In the side beam of a tracked chassis sits the pivot of a rocker that carries four road wheels. This part houses the pivot's bushes.

- The beam is 50 mm square steel tube with 3 mm walls. A 30.4 mm hole runs across it through both walls.
- One flanged dry bush goes in from each end: 18 mm bore, 20 mm outside, 17 mm long over all, with a flange 26 mm in diameter and 1 mm thick.
- The rocker's two side plates stand 57 mm apart inside, centred on the beam, and need 1 mm of end play in all.
- The rocker swings 8 degrees each way.
- Load on the pivot: 4.5 kN, with half the loaded machine on this rocker and a factor of two for bumps.
- Mud and water around it. 200 a year.

The length follows from the rocker: 57 less 1 of play and two 1 mm flanges leaves 54 mm. Centred in the 50 mm beam, the boss stands 2 mm proud on each side, which gives the weld an edge to run along.

I turn it from 30 mm bright bar in S235, which welds well to the beam and needs no work on its outside to enter the 30.4 mm hole. The finished 20 mm bore leaves a 5 mm wall, and the end face supports the bush's flange. Welding pulls the bore out of round and the bushes are a press fit, so the bore is turned to 19.7 mm and reamed to 20 H7 after welding. Turned straight to 20 mm, it would leave the reamer nothing to cut. The outside edges are broken by 0.5 mm. At the bore that is too little for a flanged bush: the radius under its flange, about 1 mm, meets the edge before the flange is down. Each flange can then stand off by up to 0.5 mm, and the two take up the whole 1 mm of end play. So both edges of the bore are chamfered at 45 degrees to 23 mm across, which is 1.5 mm once the bore is reamed. That starts the bushes straight and still leaves the 26 mm flange a ring 1.5 mm wide to sit on.

Each bush has 16 mm of barrel, of which the bore backs 14.5 mm beyond its chamfer, so the pressure is 4,500 / (2 x 18 x 14.5) = 8.6 MPa, light for a dry bush.

CAD program (FreeCAD, mm):

```python
"""Pivot boss."""

import FreeCAD as App
import Part
from FreeCAD import Vector

boss_d = 30
lead_in = 0.5
pivot_boss_half = 27
bush_od = 20
ream_stock = 0.3  # on the diameter: the bore is reamed to 20 H7 after welding
bore_chamfer = 1.5  # once reamed; clears the radius under a bush's flange


def half_section(points):
    """A half section about Z from (radius, z) corners."""
    corners = [Vector(r, 0, z) for r, z in points]
    return Part.Face(Part.makePolygon(corners + corners[:1]))


def ring_section(bore, outside, z0, z1, edge=lead_in, bore_edge=lead_in):
    a, b = bore / 2, outside / 2
    return half_section([
        (a + bore_edge, z0),
        (b - edge, z0),
        (b, z0 + edge),
        (b, z1 - edge),
        (b - edge, z1),
        (a + bore_edge, z1),
        (a, z1 - bore_edge),
        (a, z0 + bore_edge),
    ])


section = ring_section(
    bush_od - ream_stock,
    boss_d,
    -pivot_boss_half,
    pivot_boss_half,
    bore_edge=bore_chamfer + ream_stock / 2,
)
result = section.revolve(Vector(0, 0, 0), Vector(0, 0, 1), 360)
Part.show(result)
```
